Design the shaft of a 0.5 kW servo motor, 20,000 a year. Stations in mm behind the mounting face:

- Output: plain 24 h6, 50 long, tip at -55. Loads there: 980 N across, 490 N along, 7.16 N m; up to 3000 rpm.
- Cover opening of 31 round the shaft, 2 to 5.
- Front bearing, 30 bore, 7.5 to 23.5: it locates the shaft both ways.
- Rotor core, 32 bore, 27 to 54, with a keyway 10 wide and 3.3 deep; it must not creep or turn.
- Balance ring, 30 bore, 54 to 58.
- Rear bearing, 20 bore, 59.8 to 73.8.
- Encoder plate with a 17 hole, 77.3 to 83.3.
- Encoder hub, 12 bore, 86.3 to 95.3, held by an M4 screw from behind; a 2 mm pin in it reaches 1.5 forward of 95.3 at radius 4.5.

Bending sets the strength: 980 N × 50 mm at the 24 mm end's shoulder gives 36 MPa. C45 carries that without hardening, even doubled by the 1 mm fillet.

The diameters fall from a 38 mm collar toward the rear, so core, ring, bearing and hub all slide on from that end. The collar bears on the front bearing and the core; a 28.6 mm groove for a circlip holds the bearing's other side.

The core's seat is 32.04 mm for a press fit. Its last 8 mm is only 31.9 mm, so the core finds its key before the press begins. The keyway is 10 mm wide and 5 mm deep.

Bearing journals are 30.01 and 20.01 mm, ground between centres together with the output end. A 16 mm tail clears the encoder plate by 0.5 mm. The rear end has an M4 thread and a notch for the hub's pin. A plain tapped hole would give the grinding centre no seat, so the thread's mouth has a 60° countersink, 6 mm across, which stays 0.3 mm clear of the notch.

CAD program (CadQuery, mm):

```python
"""Shaft."""

import math
import cadquery as cq

LEAD_IN = 0.5
RELIEF = (1, 0.3)  # width and depth of the groove at a shoulder that a sharp sheet lies against
FLANGE_L = 17
SPIGOT_H = 3
RECESS_FLOOR = 6  # station
COVER_NIP = 0.2  # gap under the cover, so that its screws clamp the bearing's outer ring
COVER_T = SPIGOT_H + RECESS_FLOOR - COVER_NIP
COVER_PILOT_H = 1.7
FRAME_L = 38.5
BRACKET_AT = FLANGE_L + FRAME_L
BRACKET_L = 24.8
FRONT_BEARING = (30, 62, 16, 40.2)  # 6206, the largest that the cover's screws leave room for
REAR_BEARING = (20, 47, 14, 28.6)  # 6204
FRONT_BEARING_AT = COVER_T + COVER_PILOT_H - SPIGOT_H
REAR_BEARING_AT = 59.8
JOURNAL_FIT = 0.01  # k5
CIRCLIP_GROOVE = (28.6, 1.6)  # DIN 471 30 x 1.5
STACK_AT = 27
SHEET_T = 0.5
SHEETS = 54
STACK_L = SHEETS * SHEET_T
CORE_BORE = 32
CORE_FIT = 0.04
CORE_LEAD = (31.9, 8)  # the core slides over this length, and is on its key before the press begins
KEY = (10, 22, 5, 3.3)  # DIN 6885 A: width, length, depth in shaft and core
RING = (50, 4)
RING_BORE = 30
SHAFT_D = 24
SHAFT_PLAY = 0.01  # h6
SHAFT_OUT = 55
SHAFT_END_L = 50
SHAFT_CHAMFER = 0.8
SHAFT_FILLET = 1
SEAL_LAND_D = 29.9
CENTRE_HOLE = (2, 4.25, 4.5)  # pilot, mouth, depth
COLLAR_D = 38
NECK_D = 26
TAIL_D = 16
HUB_SEAT_D = 12
HUB_SEAT_PLAY = 0.01
PIN_NOTCH = (2.1, 3, 2.7)  # width, length, depth
ENCODER_AT = BRACKET_AT + BRACKET_L
HUB_AT = 6
HUB_WALL = 4.5
HUB_TOP = 19.5
SOCKET = {3: (0.5, 5.5, 3, 2.5), 4: (0.7, 7, 4, 3), 5: (0.8, 8.5, 5, 4)}
HUB_TAP = (4, 9, 11)
REAR_CENTRE_D = 6  # mouth of the 60 degree countersink in the hub's thread, for grinding; 0.3 clear of the notch


def slope(height, angle):
    return height * math.tan(math.radians(angle))


FRONT_SEAT_END = FRONT_BEARING_AT + FRONT_BEARING[2]
RING_AT = STACK_AT + STACK_L
KEY_AT = RING_AT - KEY[1] / 2 - 1.5
SHAFT_END = ENCODER_AT + HUB_TOP - HUB_WALL


def turned(points):
    """The solid of revolution about z of an outline given as (radius, z)."""
    return cq.Workplane("XZ").polyline(points).close().revolve(360, (0, 0, 0), (0, 1, 0))


def tapped_hole(size, thread, drilled):
    """A blind tapped hole that goes down from z = 0."""
    core = (size - SOCKET[size][0]) / 2
    return turned([(0, 0), (size / 2, 0), (size / 2, -thread), (core, -thread), (core, -drilled), (0, -drilled - slope(core, 20))])


def shaft_front():
    """Outline (radius, station) from the tip to the collar; the corner after the shaft end is rounded."""
    end, land, journal = (SHAFT_D - SHAFT_PLAY) / 2, SEAL_LAND_D / 2, (FRONT_BEARING[0] + JOURNAL_FIT) / 2
    shoulder = SHAFT_END_L - SHAFT_OUT
    groove, groove_at = CIRCLIP_GROOVE[0] / 2, FRONT_BEARING_AT - CIRCLIP_GROOVE[1]
    return [(end - SHAFT_CHAMFER, -SHAFT_OUT), (end, SHAFT_CHAMFER - SHAFT_OUT), (end, shoulder), (land - SHAFT_CHAMFER, shoulder), (land, shoulder + SHAFT_CHAMFER),
            (land, groove_at), (groove, groove_at), (groove, FRONT_BEARING_AT), (journal, FRONT_BEARING_AT),
            (journal, FRONT_SEAT_END), (COLLAR_D / 2, FRONT_SEAT_END), (COLLAR_D / 2, STACK_AT)]


def shaft_rear():
    """Outline (radius, station) from the encoder end to the collar."""
    steps = [((HUB_SEAT_D - HUB_SEAT_PLAY) / 2, ENCODER_AT + HUB_AT - 1), (TAIL_D / 2, REAR_BEARING_AT + REAR_BEARING[2] + 1), ((REAR_BEARING[0] + JOURNAL_FIT) / 2, REAR_BEARING_AT),
             (NECK_D / 2, RING_AT + RING[1] + LEAD_IN), ((RING_BORE + CORE_FIT) / 2, RING_AT - LEAD_IN)]
    points, start = [], SHAFT_END
    for radius, end in steps:
        points += [(radius - LEAD_IN, start), (radius, start - LEAD_IN), (radius, end)]
        start = end
    lead, seat, press = CORE_LEAD[0] / 2, (CORE_BORE + CORE_FIT) / 2, RING_AT - CORE_LEAD[1]
    relief = CORE_BORE / 2 - RELIEF[1]
    return points + [(lead, start - 2 * LEAD_IN), (lead, press), (seat, press - LEAD_IN),
                     (seat, STACK_AT + RELIEF[0]), (relief, STACK_AT + RELIEF[0]), (relief, STACK_AT)]


pilot, mouth, depth = CENTRE_HOLE
cone = (mouth - pilot) / 2 / math.tan(math.radians(30))
centre = turned([(0, 0), (mouth / 2, 0), (pilot / 2, cone), (pilot / 2, depth), (0, depth + slope(pilot / 2, 31))])
thread = tapped_hole(*HUB_TAP)
rear_centre = turned([(0, 0), (REAR_CENTRE_D / 2, 0), (0, -slope(REAR_CENTRE_D / 2, 60))])
keyway = (  # keyway under the rotor core
    cq.Workplane("YZ", origin=(CORE_BORE / 2 - KEY[2], 0, KEY_AT))
    .slot2D(KEY[1], KEY[0], 90)
    .extrude(2 * KEY[2])
)
notch = (  # notch for the hub's pin
    cq.Workplane("YZ", origin=(HUB_SEAT_D / 2 - PIN_NOTCH[2], 0, SHAFT_END))
    .slot2D(2 * PIN_NOTCH[1], PIN_NOTCH[0], 90)
    .extrude(2 * PIN_NOTCH[2])
)

reach, shoulder = SHAFT_D / 2 + 0.5, SHAFT_END_L - SHAFT_OUT
shaft = (
    turned([(0, -SHAFT_OUT), *shaft_front(), *shaft_rear()[::-1], (0, SHAFT_END)])
    .edges(cq.selectors.BoxSelector((-reach, -reach, shoulder - 0.1), (reach, reach, shoulder + 0.1), boundingbox=True))
    .fillet(SHAFT_FILLET)
    .cut(centre.translate((0, 0, -SHAFT_OUT)))
    .cut(thread.translate((0, 0, SHAFT_END)))
    .cut(rear_centre.translate((0, 0, SHAFT_END)))
    .cut(keyway)
    .cut(notch)
)

result = shaft
```
